A server hangs on its slide by headed studs in keyholes. Pulling it out seats the studs; pushing it in could slide them off again. One keyhole needs a catch that closes by itself and opens by hand. The datum is the centre of the keyhole's narrow end, and the wide end is 8 mm behind it.

- Stud head: 7 mm across and 1.5 mm high, on top of a 1.2 mm steel web.
- The stud enters at the wide end from below, then moves to the narrow end.
- Two 2.5 mm rivets are available, 42 and 52 mm behind the datum.
- Side room 17.3 mm. Once closed, nothing may rise over 2.5 mm above the web, as other parts pass there.
- Push on the stud: up to 100 N rearward.
- Opened by a fingertip, with under 25 N.
- 100,000 a year.

A flat leaf can be spring, catch and handle at once. I stamp it from 0.8 mm hard 301 stainless strip, 12 mm wide, which needs no plating. It is riveted behind the keyhole and lies on the web.

At the narrow end it has an eye of 7.6 mm. The head comes up through the wide end and lifts the leaf by 1.5 mm, slides forward, and the leaf drops round it. The lift happens about 28 mm from the rivets: 1.5 × 190,000 × 0.8 × 1.5 / 28² is some 440 MPa, low for hard strip. The rearward push then runs along the leaf into its rivets.

The front end is bent up by 1.1 mm, so a fingernail gets under it, though not the flesh of the fingertip. It is 54 mm from the rivets, and about 5 N there clears the head. Closed, the tip stands 1.9 mm above the web, within the 2.5 mm. The bend is wide, as hard strip demands.

CAD program (CadQuery, mm):

```python
"""Chassis catch. A stud's head lifts it at the wide end of a keyhole, and drops into its eye at the narrow end.

y runs rearward, and the centre of the keyhole's narrow end is at y = 165 (CATCH_KEY). z = 0 is the underside of the web.
"""

from math import atan2, cos, sin, tan
import cadquery as cq

LOCK_TIP = 3.7
INNER_T = 1.2
KEY_YS = (60, 165, 270, 470, 580)
KEY_HEAD = 7.6
RIVET_HOLE = 2.6
SLEEVE_TOP = 23.3
LEAF_T, LEAF_W, LEAF_R = 0.8, 12, 2
LEAF_BEND = 6 * LEAF_T
CATCH_RIVETS, CATCH_KEY = (207, 217), KEY_YS[1]
LEAF_Z = INNER_T + LEAF_T / 2
CATCH_FOLD = [(CATCH_KEY - 14, LOCK_TIP - 1), (CATCH_KEY - 7, LEAF_Z), (CATCH_RIVETS[1] + 6, LEAF_Z)]

(tip_y, tip_z), (bend_y, _), (end_y, _) = CATCH_FOLD
slope = atan2(tip_z - LEAF_Z, bend_y - tip_y)
bend_r = LEAF_BEND + LEAF_T / 2
centre_y, centre_z = bend_y + bend_r * tan(slope / 2), LEAF_Z + bend_r


def on_bend(r, angle):
    """A point of the bend, at an angle back from its flat end."""
    return centre_y - r * sin(angle), centre_z - r * cos(angle)


def tip(side):
    """A corner of the raised end, to one side of the middle of the sheet."""
    return tip_y + side * sin(slope), tip_z + side * cos(slope)


inner_r, outer_r = LEAF_BEND, LEAF_BEND + LEAF_T

# A leaf spring: its side profile, cut to its plan, with holes for its rivets.
profile = (
    cq.Workplane("YZ")
    .moveTo(*tip(-LEAF_T / 2))
    .lineTo(*on_bend(outer_r, slope))
    .threePointArc(on_bend(outer_r, slope / 2), on_bend(outer_r, 0))
    .lineTo(end_y, INNER_T)
    .lineTo(end_y, INNER_T + LEAF_T)
    .lineTo(*on_bend(inner_r, 0))
    .threePointArc(on_bend(inner_r, slope / 2), on_bend(inner_r, slope))
    .lineTo(*tip(LEAF_T / 2))
    .close()
    .extrude(LEAF_W / 2, both=True)
)

plan = (
    cq.Workplane("XY")
    .center(0, (tip_y + end_y) / 2)
    .rect(LEAF_W, end_y - tip_y)
    .extrude(SLEEVE_TOP)
    .edges("|Z")
    .fillet(LEAF_R)
)

result = (
    profile.intersect(plan)
    .copyWorkplane(cq.Workplane("XY", origin=(0, 0, INNER_T + LEAF_T)))
    .pushPoints([(0, y) for y in CATCH_RIVETS])
    .hole(RIVET_HOLE)
    .pushPoints([(0, CATCH_KEY)])
    .hole(KEY_HEAD)
)
```
